- Seals the removable window of a glove box that is pumped to 1 mbar and used at 50 mbar overpressure.
- Datum: the window's middle, on the flat steel seat. The seat's opening is 1005 x 405 mm.
- The pane, 1062 x 462 mm, is held with its inner face 4.8 mm above the seat. Vacuum presses it inward with about 43 kN.
- 22 steel spacers, 14 mm across, stand on the seat round a rectangle of 1080 x 480 mm: eight along each long side, five along each short side, corners shared. They must touch bare steel.
- A clamp frame, 1120 x 520 mm outside, has a 5 mm thick leg all round its edge. The leg ends 5 mm above the seat and needs something to stand on.
- 10 to 40 °C; the pane is washed with soapy water.
- No money for moulds or dies.
- 150 a year.

The pane's height is fixed at 4.8 mm, so the rubber's thickness sets the squeeze. A 6 mm sheet is pressed 1.2 mm, or 20%. Soft NBR sheet does this, and vacuum then presses the pane down harder.

The gasket is cut from sheet in one piece, without a die, so there is no joint to leak. It measures 1120 x 520 mm outside and is 42 mm wide. The outer margin lies under the frame's leg, which sinks in 1 mm; that props the frame's outer edge, so it does not tilt as the nuts are tightened. The inner 13 mm lies under the pane and makes the seal.

Twenty-two holes of 15 mm let the spacers through with 0.5 mm a side, so the nuts' force goes into steel. The holes begin 1.5 mm outside the pane's edge and leave the sealing band whole. The inner edge stays 15.5 mm back from the seat's opening.

CAD program (CadQuery, mm):

```python
"""Window gasket."""

import cadquery as cq

LENGTH = 1120
FRAME_H = 520
FRAME_RIM = 40
GASKET_T = 6
GASKET_W = 42
SPACER_D = 14
STUD_COLUMNS = 8
STUD_ROWS = 5
STUDS = [((LENGTH - FRAME_RIM) * (i / (STUD_COLUMNS - 1) - 0.5), (FRAME_H - FRAME_RIM) * (j / (STUD_ROWS - 1) - 0.5))
         for i in range(STUD_COLUMNS) for j in range(STUD_ROWS) if i in (0, STUD_COLUMNS - 1) or j in (0, STUD_ROWS - 1)]

window = (
    cq.Workplane("XY")
    .rect(LENGTH - 2 * GASKET_W, FRAME_H - 2 * GASKET_W)
    .extrude(GASKET_T)
    .edges("|Z")
    .fillet(GASKET_T)
)

gasket = (
    cq.Workplane("XY")
    .rect(LENGTH, FRAME_H)
    .extrude(GASKET_T)
    .cut(window)
    .faces(">Z")
    .workplane(origin=(0, 0, 0))
    .pushPoints(STUDS)
    .hole(SPACER_D + 1)
)

result = gasket
```
